A robot's camera head swings on two of these, one at each end, through 160 degrees. Taking the inner face of the ball bearing as zero, the bearing is 5 mm wide with an 8 mm bore, and its inner ring is 10.6 mm across. Inward, the plastic head begins 1 mm away and offers a hole 8.1 mm across and 8 mm deep, with a flat 3.45 mm from the axis. Outward, a support wall ends at 7 mm, and at one end only, a small gear with an 8 mm bore and an M2.5 set screw sits between 7.5 and 15.5 mm. A bundle of camera and lamp wires, almost 5 mm thick in its sleeve, has to pass from head to hull along the axis. Up to 0.33 N·m goes from gear to head. That makes 200 a year, with the same part at both ends.

The wires decide the form: a 5 mm bore through an 8 mm shaft, which leaves a 1.5 mm wall. I turn it from 303 stainless, which cuts cleanly at that wall and won't rust if the nose gets damp.

A collar, 1 mm thick and 10 mm across, spaces the head from the bearing. It touches only the inner ring, so nothing drags. The bearing seat is 7.97 mm, which leaves a thin gap for adhesive.

Glue alone shouldn't carry 0.33 N·m into plastic, so the inner 8 mm has a flat, 0.6 mm deep, that matches a flat in the head's hole. A second flat, from 8 mm outward, takes the gear's set screw. Both leave 0.9 mm of wall over the bore. The shaft ends flush with the gear at 15.5 mm.

The model, in CadQuery:

```python
"""Pivot. Hollow, for the head's wires; its collar bears on the bearing at z = 0."""

import cadquery as cq

PIVOT_D, PIVOT_BORE, PIVOT_FLAT, PIVOT_IN, PIVOT_OUT, PIVOT_COLLAR_D, PIVOT_COLLAR_L = 8, 5, 7.4, 8, 15.5, 10, 1
PIVOT_SEAT_D, PIVOT_FLAT_Z = 7.97, 8


def turned(*points):
    """The half section through (radius, z) points, revolved about z."""
    return cq.Workplane("XZ").polyline(points).close().revolve(360, (0, 0, 0), (0, 1, 0))


def pivot_profile():
    r, seat, collar = PIVOT_D / 2, PIVOT_SEAT_D / 2, PIVOT_COLLAR_D / 2
    return [
        (r - 0.3, -PIVOT_COLLAR_L - PIVOT_IN), (r, 0.3 - PIVOT_COLLAR_L - PIVOT_IN), (r, -PIVOT_COLLAR_L), (collar, -PIVOT_COLLAR_L), (collar, 0),
        (seat, 0), (seat, PIVOT_OUT - 0.3), (seat - 0.3, PIVOT_OUT),
    ]


pivot = turned((PIVOT_BORE / 2, -PIVOT_COLLAR_L - PIVOT_IN), *pivot_profile(), (PIVOT_BORE / 2, PIVOT_OUT))
for z in (-PIVOT_COLLAR_L - PIVOT_OUT, PIVOT_FLAT_Z):  # flats for head and gear
    pivot = pivot.cut(
        cq.Workplane("XY", origin=(PIVOT_FLAT - PIVOT_D / 2, 0, z))
        .box(2, PIVOT_D, PIVOT_OUT, centered=(False, True, False))
    )

result = pivot
```
